The dust chamber in a robot vacuum's dock is closed by a thin domed lid, 2 mm of ABS, and this part, bonded under it, gives the lid its strength, seal face and hinge. From the hinge axis, the chamber's outer edge runs from 12 to 142 mm forward and is 219 mm wide, with its rim 3.5 mm below the axis. A foam gasket, 3 mm thick and squeezed to 2, lies between; it reaches from 2.5 mm outside the chamber's outer edge to 4.5 mm inside it. The dome's inside is 5.5 mm above the axis in the middle and falls about 2 mm toward the edge. Two 2.5 mm pins, 20 mm long, start 11 mm either side of the middle; fixed lugs hold them from 15.25 to 26.75 mm. The lid opens 109°. Suction of 26 kPa loads it with 650 N. 100,000 a year.

The gasket fixes the lower face at 1.5 mm below the axis. From there to the dome is about 7 mm, and I use all of it.

A 2 mm ABS plate follows the chamber's outline, 2.6 mm larger all round, so the whole gasket has backing. Six ribs, 1.8 mm wide, run front to back across the shorter span and end on the dome's curve, where they are bonded. Plate, ribs and lid then work as a box about 9 mm deep, and 26 kPa over 130 mm stresses its skins to only about 5 MPa, plus about 8 MPa where the plate spans 40 mm from the outer ribs to the rim. This relies on the bond.

Four of the ribs run on over the hinge's knuckles and carry the lifting force into the plate. The knuckles are 4 mm wide, one on each side of each lug with 0.25 mm of play, and are bored to 2.65 mm so that they turn on the pins. The mould parts on the hinge axis, with slides for the bores.

CAD program (CadQuery, mm):

```python
"""Lid liner. Bonded under the lid; it carries the gasket and the hinge's knuckles.

The origin is on the floor under the middle of the dock's tower; x points to the back and z up. The hinge's axis runs along y at x = 97, z = 343.
"""

import math
import cadquery as cq

WALL = 2
DRAFT = 1  # degrees
RIB_ROOT = 0.6
DOCK_A = 105.6
DOCK_B = 130.6
DOCK_FRONT_R, DOCK_SIDE_R, DOCK_CORNER_R = 230, 135, 92
CROWN_Z = 350.5
CROWN_R = 2600
HINGE_X = 97
HINGE_Z = 343
HINGE_LUG_Y, HINGE_R, HINGE_PIN_D, HINGE_PIN_Y, HINGE_PIN_L = (15.25, 26.75), 2.7, 2.5, 11, 20  # with the lid open, the pins can be driven out
BAG_INSET = 21
BAG_FRONT_X = -45


def polar(r, angle, x=0, y=0):
    return x + r * math.cos(angle), y + r * math.sin(angle)


def beyond(start, through, r):
    """The point at a distance r from the start, on the ray through another point."""
    return polar(r, math.atan2(through[1] - start[1], through[0] - start[0]), *start)


def bag_plan(workplane, by=0):
    """Outside of the bag chamber at its rim: the tower's oval, inset and cut off straight at the front."""
    inset = BAG_INSET - by
    side = (0, DOCK_B - DOCK_SIDE_R)
    back = (DOCK_A - DOCK_FRONT_R, 0)

    # centre of the arc that blends the side into the back
    r0, r1 = DOCK_SIDE_R - DOCK_CORNER_R, DOCK_FRONT_R - DOCK_CORNER_R
    dx, dy = back[0] - side[0], back[1] - side[1]
    d = math.hypot(dx, dy)
    a = (r0**2 - r1**2 + d**2) / (2 * d)
    h = math.sqrt(r0**2 - a**2)
    corner = (side[0] + (a * dx + h * dy) / d, side[1] + (a * dy - h * dx) / d)
    corner_r = DOCK_CORNER_R - inset

    # the rounded corners at the straight front
    front_x, front_r = BAG_FRONT_X - by, 16 + by
    round_x = front_x + front_r
    round_y = corner[1] + math.sqrt((corner_r - front_r) ** 2 - (round_x + corner[0]) ** 2)

    side_end = beyond(side, corner, DOCK_SIDE_R - inset)
    half = [
        beyond((-corner[0], corner[1]), (round_x, round_y), corner_r),
        (-side_end[0], side_end[1]),
        side_end,
        beyond(back, corner, DOCK_FRONT_R - inset),
    ]
    outline = workplane.moveTo(front_x, -round_y).lineTo(front_x, round_y)
    for point in half + [(x, -y) for x, y in reversed(half)] + [(front_x, -round_y)]:
        outline = outline.tangentArcPoint(point, relative=False)
    return outline.close()


LINER_Z = 341.5
KNUCKLES = [(HINGE_PIN_Y, HINGE_LUG_Y[0] - 0.25), (HINGE_LUG_Y[1] + 0.25, HINGE_PIN_Y + HINGE_PIN_L)]

liner = bag_plan(cq.Workplane("XY", origin=(0, 0, LINER_Z)), 2.6).extrude(WALL)

# the ribs carry the suction from rim to rim, and four run on over the knuckles
crown = cq.Workplane("XY", origin=(0, 0, CROWN_Z - CROWN_R)).sphere(CROWN_R - WALL)
ribs = [(sum(knuckle) / 2, HINGE_X - 2) for knuckle in KNUCKLES] + [(66, 73)]
for y, end in ribs:
    start = BAG_FRONT_X - 1
    rib = (
        cq.Workplane("XY", origin=(0, 0, LINER_Z + WALL))
        .pushPoints([((start + end) / 2, -y), ((start + end) / 2, y)])
        .rect(end - start, 1.8)
        .extrude(CROWN_Z - LINER_Z - WALL, taper=DRAFT)
        .intersect(crown)
    )
    liner = liner.union(rib)
liner = liner.edges("|X").filter(lambda edge: edge.Length() > 50).fillet(RIB_ROOT)

# each knuckle is a barrel that tapers to a small round on the liner
TAIL_X, TAIL_R = HINGE_X - 16, 1.5
tangent = math.acos((TAIL_R - HINGE_R) / (HINGE_X - TAIL_X))
for inner, outer in KNUCKLES:
    knuckle = (
        cq.Workplane("XZ", origin=(0, outer, 0))
        .moveTo(*polar(TAIL_R, tangent, TAIL_X, HINGE_Z))
        .threePointArc((TAIL_X - TAIL_R, HINGE_Z), polar(TAIL_R, -tangent, TAIL_X, HINGE_Z))
        .lineTo(*polar(HINGE_R, -tangent, HINGE_X, HINGE_Z))
        .threePointArc((HINGE_X + HINGE_R, HINGE_Z), polar(HINGE_R, tangent, HINGE_X, HINGE_Z))
        .close()
        .moveTo(HINGE_X, HINGE_Z)
        .circle((HINGE_PIN_D + 0.15) / 2)
        .extrude(outer - inner)
    )
    room = (
        cq.Workplane("XZ", origin=(0, outer + 1, 0))
        .polyline([(0, LINER_Z), (HINGE_X - 9, LINER_Z), (HINGE_X - 3, HINGE_Z - HINGE_R), (110, HINGE_Z - 4), (110, CROWN_Z), (0, CROWN_Z)])
        .close()
        .extrude(outer - inner + 2)
    )
    knuckle = knuckle.intersect(room)
    liner = liner.union(knuckle).union(knuckle.mirror("XZ"))

result = liner
```
